Behind a reducer's output flange, this disc completes the roller bearing and takes the drive from a flexible cup. Heights run forward from its rear face.

- Flange: 53.99 mm spigot, ending at 6 mm on a 0.2 mm diamond-coated friction shim, which lies on this disc's floor at 5.8 mm. Eight M4 screws reach down to 0.5 mm: four on a 47 mm circle from 0°, four on a 38 mm circle from 45°. A 3 mm pin on a 35 mm circle at 90° stands 4 mm forward.
- Cup: 20.99 mm spigot entering 2.3 mm; its boss bears on the rear face through another such shim. Thirteen equal places on a 26.5 mm circle: a pin at 0°, standing 4 mm rearward, and twelve M3 screws.
- Rollers: 5 mm, crossed, on a 66 mm circle at 9 mm; this piece guides their lower side.
- A 24 mm shaft bearing rests at 5.8 mm; its inner ring turns separately.
- Fixed ledge, 62 mm bore, top at 3.8 mm, 65.2 mm guide above: a rest in assembly, clear in service.
- 120 Nm drive; 90 Nm tilt.

The disc must be hard at its rim and carry threads for two joints. 100Cr6 bar is turned, tapped and reamed; then the raceway is hardened, and raceway, recess and bore are ground in one holding on the ground rear face.

Its rim stops at 8.6 mm, 0.4 mm below the rollers' centre. The flange therefore seats, through its shim, on the 5.8 mm floor and the raceway stays open at its root. The cup's joint needs its shim to carry the drive by friction: on bare steel, at a friction of 0.15, it would hold only about 90 Nm. The flange's would hold about 150 Nm even so; its shim raises that to 400 Nm. The 65 mm land starts at 4 mm, which leaves 0.2 mm over the ledge in service. Below that, the disc narrows to 56 mm and passes through the ledge.

The threads run right through the floor. All are countersunk at the rear, and the eight M4 threads to 4.6 mm in the floor too, as their screws enter from the front: tightening would pull up the first turn of a sharp mouth there, and the shim would ride on it. This takes 0.3 mm of the 5.3 mm that each screw reaches in. The 21 mm bore centres the cup and leaves a shoulder for the shaft bearing's outer ring only. Each pin is pressed into a hole 4 mm deep with a flat floor, so it cannot sink further.

The part in CadQuery (millimetres):

```python
"""Inner race."""

import math
import cadquery as cq

BREAK = 0.3
LEAD_IN = 0.5
FILLET = 0.5
M3, M4 = (3, 0.5, 5.5, 2.5), (4, 0.7, 7, 3)
COUNTERSINK = 0.3  # a side, at the threads' rear mouths, the M4 threads' front mouths and the pins' holes
DOWEL_CORE = 2.9
DOWEL_PRESS = 2.98
DOWEL_SEAT = 4
FOIL_T = 0.2  # diamond-coated friction shims: at a friction of 0.4, the cup's boss holds 240 N m and the flange 400
RING_T = 6
RING_BOSS_H = 5
BASE_H = 22
SEAT_DEPTH = 9
HOUSING_H = 24
ROLLER_D = 5
ROLLER_CIRCLE = 66
RACE_GAP, RACE_RELIEF = 0.5, 0.8  # each race off the roller circle; width of the slit at each root
VEE = ROLLER_D / math.sqrt(2)  # from a roller's centre to the root of either groove
VEE_MOUTH = VEE - RACE_GAP  # half the height of a groove at its mouth
INNER_LAND_D = ROLLER_CIRCLE - 2 * RACE_GAP
INNER_ROOT_D = ROLLER_CIRCLE - 2 * VEE + RACE_RELIEF
CENTRE_W = 6
CLIP_T = 1.2
FACE_PROUD, PILOT_DEPTH = 1, 9
BORE_GROOVE_Z = CENTRE_W - FOIL_T
FLANGE_H = PILOT_DEPTH + CLIP_T + BORE_GROOVE_Z
OUTER_CIRCLE, INNER_CIRCLE = 47, 38
SPIGOT_D, FLANGE_DOWEL_CIRCLE = 54, 35
RACE_D, RACE_FLOOR, RACE_STEP = 56, 5.8, 4
BOSS_PILOT_D = 21
BOSS_CIRCLE = 26.5
BOSS_PLACES = 13
Z_BASE = RING_BOSS_H + RING_T
Z_HOUSING = Z_BASE + BASE_H - SEAT_DEPTH
Z_RIM = Z_HOUSING + HOUSING_H
Z_FACE = Z_RIM + FACE_PROUD
Z_FLANGE = Z_FACE - FLANGE_H
Z_CENTRE = Z_FLANGE - FOIL_T
Z_ROLLERS = 36
Z_RACE = Z_CENTRE - RACE_FLOOR
RACE_VEE = Z_ROLLERS - Z_RACE
RACE_H = RACE_VEE - RACE_RELIEF / 2


def on_circle(diameter, count, start=0):
    """Evenly spaced places (x, y), the first at the angle start."""
    angles = [math.radians(start + 360 * k / count) for k in range(count)]
    return [(diameter / 2 * math.cos(a), diameter / 2 * math.sin(a)) for a in angles]


SHALLOW_AT = on_circle(OUTER_CIRCLE, 4) + on_circle(INNER_CIRCLE, 2, 135)
DEEP_AT = on_circle(INNER_CIRCLE, 2, 45)
FLANGE_DOWEL_AT = on_circle(FLANGE_DOWEL_CIRCLE, 1, 90)
BOSS_DOWEL_AT = on_circle(BOSS_CIRCLE, 1)
BOSS_AT = on_circle(BOSS_CIRCLE, BOSS_PLACES)[1:]

top = cq.Workplane("XY", origin=(0, 0, RACE_FLOOR))
# Looks down, so its y is reversed; the places used on it are symmetric about the x axis
under = cq.Workplane(cq.Plane(origin=(0, 0, 0), xDir=(1, 0, 0), normal=(0, 0, -1)))


def dowel_seat():
    """The room of a reamed hole with a flat floor; the pin's lead stands in the drilled end."""
    reamed = DOWEL_SEAT - LEAD_IN
    return (
        cq.Workplane("XZ")
        .polyline([
            (0, 0),
            (DOWEL_PRESS / 2 + COUNTERSINK, 0),
            (DOWEL_PRESS / 2, -COUNTERSINK),
            (DOWEL_PRESS / 2, -reamed),
            (DOWEL_CORE / 2, -reamed),
            (DOWEL_CORE / 2, -DOWEL_SEAT),
            (0, -DOWEL_SEAT),
        ])
        .close()
        .revolve(360, (0, 0), (0, 1))
        .val()
    )


# Lower flank of the inner raceway, the recess for the flange's spigot and the bore for the cup's
race = (
    cq.Workplane("XZ")
    .moveTo(BOSS_PILOT_D / 2 + BREAK, 0)
    .lineTo(RACE_D / 2 - BREAK, 0)
    .lineTo(RACE_D / 2, BREAK)
    .lineTo(RACE_D / 2, RACE_STEP - FILLET)
    .tangentArcPoint((FILLET, FILLET))
    .lineTo(INNER_LAND_D / 2 - BREAK, RACE_STEP)
    .lineTo(INNER_LAND_D / 2, RACE_STEP + BREAK)
    .lineTo(INNER_LAND_D / 2, RACE_VEE - VEE_MOUTH)
    .lineTo(INNER_ROOT_D / 2, RACE_H)
    .lineTo(SPIGOT_D / 2 + BREAK, RACE_H)
    .lineTo(SPIGOT_D / 2, RACE_H - BREAK)
    .lineTo(SPIGOT_D / 2, RACE_FLOOR + FILLET)
    .tangentArcPoint((-FILLET, -FILLET))
    .lineTo(BOSS_PILOT_D / 2, RACE_FLOOR)
    .lineTo(BOSS_PILOT_D / 2, BREAK)
    .close()
    .revolve(360, (0, 0), (0, 1))
)

for places, d in ((SHALLOW_AT + DEEP_AT, M4[0]), (BOSS_AT, M3[0])):
    race = race.copyWorkplane(under).pushPoints(places).cskHole(d, d + 2 * COUNTERSINK, 90)

# The M4 screws enter from the floor
race = (
    race.copyWorkplane(top)
    .pushPoints(SHALLOW_AT + DEEP_AT)
    .cskHole(M4[0], M4[0] + 2 * COUNTERSINK, 90)
)

seat = dowel_seat()
for face, places in ((top, FLANGE_DOWEL_AT), (under, BOSS_DOWEL_AT)):
    race = race.copyWorkplane(face).pushPoints(places).cutEach(lambda loc: seat.moved(loc), True)

result = race
```
